A drone's cargo hangs by a steel ring on a sliding pin, and drawing the pin drops it. Datum is the middle of the ring's slot, which is 8 mm wide, x along the pin. Plastic bushes of 5 mm bore, run dry, support it from x −9 to −4 and from 4 to 22. A servo's link, held by an M2 screw, pulls at x 27.1 and moves 14.8 mm. The 10 kg load can reach 1.7 g, which makes 167 N, and the pull may need 80 N. The pin must find its far bush again each time, outdoors; 200 a year.

With 167 N in the middle of an 8 mm gap, a 4.95 mm pin bends with 167 × 8 / 4 = 334 N mm, or 28 MPa. Strength is no problem, so smooth running decides. The pin is turned from 303 stainless, which needs no coating that could wear off in the bushes, and ground to 4.95 mm for 0.05 mm of play.

The tip reaches x −9.5, right through the far bush. Drawn back 14.8 mm it stands at 5.3, which is 1.3 mm behind the slot's wall, so the ring falls free while the long bush still holds the pin over 16 mm. A 0.8 mm chamfer on the tip leads it back into the far bush.

An M2 thread goes straight across the pin for the link's screw, and the pin ends 3.5 mm beyond that thread's centre.

The part in CadQuery (millimetres):

```python
"""Release pin."""

import math
import cadquery as cq

SERVO_X = 35.5
SERVO_Z = 15.5
SERVO_SHAFT_X = SERVO_X + 10
LATCH_D = 5
LATCH_TIP = -9.5
HORN_R = 16
HORN_ANGLE = -16
LINK_L = 14
HORN_TIP = (SERVO_SHAFT_X + HORN_R * math.sin(math.radians(HORN_ANGLE)), SERVO_Z - HORN_R * math.cos(math.radians(HORN_ANGLE)))
LINK_ANGLE = math.degrees(math.asin(-HORN_TIP[1] / LINK_L))
LATCH_EYE = HORN_TIP[0] - LINK_L * math.cos(math.radians(LINK_ANGLE))
LATCH_END = LATCH_EYE + 3.5


def turned(outline):
    """Revolves an outline of (diameter, place along the axis)."""
    points = [(s, d / 2) for d, s in outline]
    return cq.Workplane("XZ").polyline(points).close().revolve(360, (0, 0), (1, 0))


LATCH_OUTSIDE = [(LATCH_D - 1.6, LATCH_TIP), (LATCH_D - 0.05, LATCH_TIP + 0.8), (LATCH_D - 0.05, LATCH_END)]

part = turned([(0, LATCH_TIP), *LATCH_OUTSIDE, (0, LATCH_END)])
part = part.cut(cq.Workplane("XZ").center(LATCH_EYE, 0).circle(2 / 2).extrude(5, both=True))

result = part
```
